For the gripping faces of a robot's two metal fingers, 3,000 soft ends are wanted a year. Each finger ends in a blade 3 mm thick and 6 mm wide that stands 15.4 mm clear of its rounded root. The blades stay parallel; their mid-planes come as close as 6 mm at the end of the drive and open to 60 mm, and parts up to 45 mm wide must pass between the soft faces. These must press on each other before the drive ends, so that thin sheet is held too. Each finger presses with 40 N, on metal parts that may be oily.

The blade needs rubber on every side and over its tip, so the pad is a cap moulded in NBR, which withstands oil. A steel blade in the mould forms its pocket, 3 × 6 mm and 15.4 mm deep, and the pad is bonded on.

It is 8 mm thick, so each face stands 4 mm from the blade's mid-plane. The pads then meet with the mid-planes 8 mm apart, and the drive still has 2 mm to squeeze them. Fully open, 52 mm remains between the faces.

The pad is 12 mm wide and 18.4 mm long. Within its rounded edges the flat of each face is 9 × 16.9 mm, about 147 mm² with its corners off, and takes 40 N at about 0.27 MPa, which is gentle on the rubber. There is 2.5 mm of rubber behind each face, and 3 mm at the sides and over the tip, so the metal stays covered. The end's corners are rounded to 5 mm and the edges of both faces to 1.5 mm, which leaves nothing sharp there to catch or tear. Only the outer rim of the mouth stays square: a part that reaches past it toward the finger's root can catch on it when drawn out.

The model, in FreeCAD:

```python
"""Finger pad."""

import FreeCAD as App
import Part
from FreeCAD import Vector

BLADE_THICK = 3
BLADE_END = 19
TIP_WIDE = 6
PAD = (8, 12, 3.6, 22)  # thick, wide, from, to


def pad_outside():
    """Its mouth is z = 0."""
    thick, wide, start, end = PAD
    height = end - start
    pad = Part.makeBox(thick, wide, height, Vector(-thick / 2, -wide / 2, 0))
    corners = [e for e in pad.Edges if abs(e.CenterOfMass.y) > wide / 2 - 0.01 and e.CenterOfMass.z > height - 0.01]
    pad = pad.makeFillet(5, corners)
    rim = [e for e in pad.Edges if abs(e.CenterOfMass.x) > thick / 2 - 0.01 and e.CenterOfMass.z > 0.01]
    return pad.makeFillet(1.5, rim)


def pad_inside():
    return Part.makeBox(BLADE_THICK, TIP_WIDE, BLADE_END - PAD[2], Vector(-BLADE_THICK / 2, -TIP_WIDE / 2, 0))


result = pad_outside().cut(pad_inside())
Part.show(result)
```
